A sloping plate carries component sticks above a level vibrating tray. Near its high end it needs spacers between the two, and this is that spacer.

Datum is the spacer's middle on the tray's top face. The plate's underside is 21.9 mm above that point and rises toward the operator at 3°. The plate is 2 mm thick, with a hole for M4 7 mm toward the operator from the middle. The tray is 1.5 mm thick, with a hole for M4 7 mm the other way. The tray ends 16.6 mm from the middle on the operator's side.

Plate and sticks weigh under 1 kg, but everything shakes at 36 Hz, so the plate must not rock on its spacers. 900 a year.

Square bar does this with two saw cuts. I take 28 mm aluminium 6061: it reaches 14 mm toward the operator, so it stays on the tray, and its broad faces keep the plate from rocking.

One end is cut square and lies on the tray. The other is cut at 3°, so that the plate lies flat on it, and the height goes from 21.1 to 22.6 mm across the block. After sawing, both threads are made in a jig and the block is tumbled.

Each end has one blind M4 thread for an 8 mm screw, which gets at least 6 mm of grip. The drilled holes are 10.5 and 11 mm deep. In one line they would almost meet in the 21.9 mm of height; 14 mm apart, each has solid metal behind it.

CAD program (CadQuery, mm):

```python
"""Front plate block, drawn in the machine's coordinates: its middle on the tray's top face is at (0, -273.4, 914.5), and the operator is toward -Y."""

import math
import cadquery as cq

UP = (0, 0, 1)
DOWN = (0, 0, -1)
RIGHT = (1, 0, 0)
SHEET = 2
THIN = 1.5
NOZZLE_Y = 190
STICK_Z = 914.5
STICK_SLOPE = 3
PLATE_BLOCK, PLATE_BLOCK_S = 28, -456  # its side, and its place along the slope
SCREW_D, SCREW_PITCH, SCREW_LENGTH = 4, 0.7, 8


def tapped(grip, seat):
    """The thread of a screw with its head on the seat plane: blind with the tap drill's run-out."""
    end, core = -(SCREW_LENGTH + 2 * SCREW_PITCH), (SCREW_D - SCREW_PITCH) / 2
    floor = [(core, end), (core, end - 3 * SCREW_PITCH), (0, end - 3 * SCREW_PITCH - 0.6 * core)]
    thread = (
        cq.Workplane("XZ")
        .polyline([(0, -grip), (SCREW_D / 2, -grip), (SCREW_D / 2, end), *floor])
        .close()
        .revolve(360, (0, 0), (0, 1))
    )
    return cq.Workplane(obj=thread.val().moved(cq.Location(seat)))


angle = math.radians(STICK_SLOPE)
SLOPE = cq.Plane(origin=(0, NOZZLE_Y - 8, STICK_Z), xDir=RIGHT, normal=(0, math.sin(angle), math.cos(angle)))  # the stick plate's top, at the sticks' mouths


def plate_block():
    """Square bar, cut to the slope of the plate."""
    y = SLOPE.toWorldCoords((0, PLATE_BLOCK_S, 0)).y
    front, rear = y - PLATE_BLOCK / 2, y + PLATE_BLOCK / 2

    def top(y):
        """Height of the plate's underside."""
        return STICK_Z - SHEET / math.cos(angle) - (y - SLOPE.origin.y) * math.tan(angle)

    spacer = (
        cq.Workplane("YZ")
        .polyline([(front, STICK_Z), (rear, STICK_Z), (rear, top(rear)), (front, top(front))])
        .close()
        .extrude(PLATE_BLOCK / 2, both=True)
    )

    # One down through the plate and one up through the tray
    plate_seat = cq.Plane(origin=SLOPE.toWorldCoords((0, PLATE_BLOCK_S - 7, 0)), xDir=RIGHT, normal=SLOPE.zDir)
    tray_y = SLOPE.toWorldCoords((0, PLATE_BLOCK_S + 7, 0)).y
    tray_seat = cq.Plane(origin=(0, tray_y, STICK_Z - THIN), xDir=RIGHT, normal=DOWN)
    return spacer.cut(tapped(SHEET, plate_seat)).cut(tapped(THIN, tray_seat))


result = plate_block()
```
